Please design the arm that pushes the used tip off a hand pipette. It moves 9 mm down along the shaft, and must take the tip's rim past the seat's end. Heights are from the handle's bottom face.

- Pushrod: 3 mm, its axis 18.5 mm behind the shaft's. A 4.5 mm ring on it pushes down at +20.
- Stainless clip joining arm and rod: back 1.9 mm behind the rod's axis, +11.3 to +20. Fingers pinch it in front of the rod.
- Handle pocket: 3.6 mm free behind the rod's axis, 4 mm to each side.
- Nut: 24 mm across, down to −16.3.
- Shaft: 16 mm to −32, 9.6 mm to −65, then 6.5 mm narrowing to 5.85 mm at −102.5. The tip seat follows, 5.5 mm at −110.3.

Below −80 everything enters a 10 mm opening, ejector down.

Tips need 4.5 N; a jammed one, 32 N. The arm is steamed at 121 °C. Yearly: 30,000.

The push starts 18.5 mm from the tip's axis, so the arm bends every time it works. Pressed into a channel 6.7 mm wide and about 2 mm deep, 0.6 mm sheet is some ten times stiffer than flat. At 4.5 N × 20 mm on a 1.13 mm³ section it sees about 80 MPa.

A jammed tip would give about 570 MPa if the shaft lent no side support, and soft stainless would bend. I accept that, to be tested.

The arm is stamped from 304, which forms well, bears steam and welds to the clip. It runs straight past the rod, then slants in from −6 to −42, clear of the nut.

The end is rolled into a 6.3 mm collar, about 0.2 mm clear of the stem. Its lower edge rests at −102.5, so 9 mm takes it 1.2 mm past the seat. At 5.5 mm high, it still has 4.3 mm round the seat then, and returns without catching.

The part in CadQuery (millimetres):

```python
"""Ejector arm. In the pipette's frame: a pressed channel that follows the shaft, rolled into a collar at its end."""

import cadquery as cq

WALL = 2
DECK_Z = 22.5
PUSHROD_X = -18.5
PUSHROD_D = 3
ECLIP_T = 0.5
ARM_T, COLLAR_BORE, COLLAR_Z, COLLAR_H, SEAM = 0.6, 6.3, -102.5, 5.5, 0.1
CLIP_T = 0.4
ARM_TOP = DECK_Z - WALL - ECLIP_T
ARM_X = PUSHROD_X - CLIP_T + (COLLAR_BORE - PUSHROD_D) / 2
ARM_PATH = [(ARM_X, ARM_TOP), (ARM_X, -6), (-2.5, -42), (-2.5, -65), (-0.55, -75), (0, -96), (0, COLLAR_Z)]
COLLAR_EDGE = [(x, COLLAR_Z + COLLAR_H + rise) for x, rise in ((-1.1, 4.8), (0, 2.8), (1.8, 1.2), (3.8, 0))]


def side_points(points):
    return [cq.Vector(x, 0, z) for x, z in points]


def arm_line():
    return cq.Wire.makePolygon(side_points(ARM_PATH)).fillet(18)


def arm_outline(collar):
    """The arm seen from the side: the channel's edge, and the sweep out to the collar, whose points are given."""
    edge = [(ARM_X - 1.7, ARM_TOP), *((x - 1.7, z) for x, z in ARM_PATH[1:3]), *((x - 1.8, z) for x, z in ARM_PATH[3:5]), (-1.6, COLLAR_Z + COLLAR_H + 7.5)]
    channel = cq.Wire.makePolygon(side_points(edge)).fillet(18)
    flare = cq.Edge.makeSpline(side_points([edge[-1], *collar]))
    back = cq.Wire.makePolygon(
        side_points([collar[-1], (collar[-1][0], COLLAR_Z), (-25, COLLAR_Z), (-25, ARM_TOP), edge[0]])
    )
    return cq.Wire.assembleEdges([*channel.Edges(), flare, *back.Edges()])


side = cq.Workplane("XZ").add(arm_outline(COLLAR_EDGE)).toPending().extrude(5, both=True)

seam = (
    cq.Workplane("XY", origin=(COLLAR_BORE / 2, 0, COLLAR_Z))
    .box(3, SEAM, 2 * COLLAR_H, centered=(True, True, False))
)

result = (
    cq.Workplane("XY", origin=(ARM_X, 0, ARM_TOP))
    .circle(COLLAR_BORE / 2 + ARM_T)
    .circle(COLLAR_BORE / 2)
    .sweep(cq.Workplane(obj=arm_line()))
    .intersect(side)
    .cut(seam)
)
```
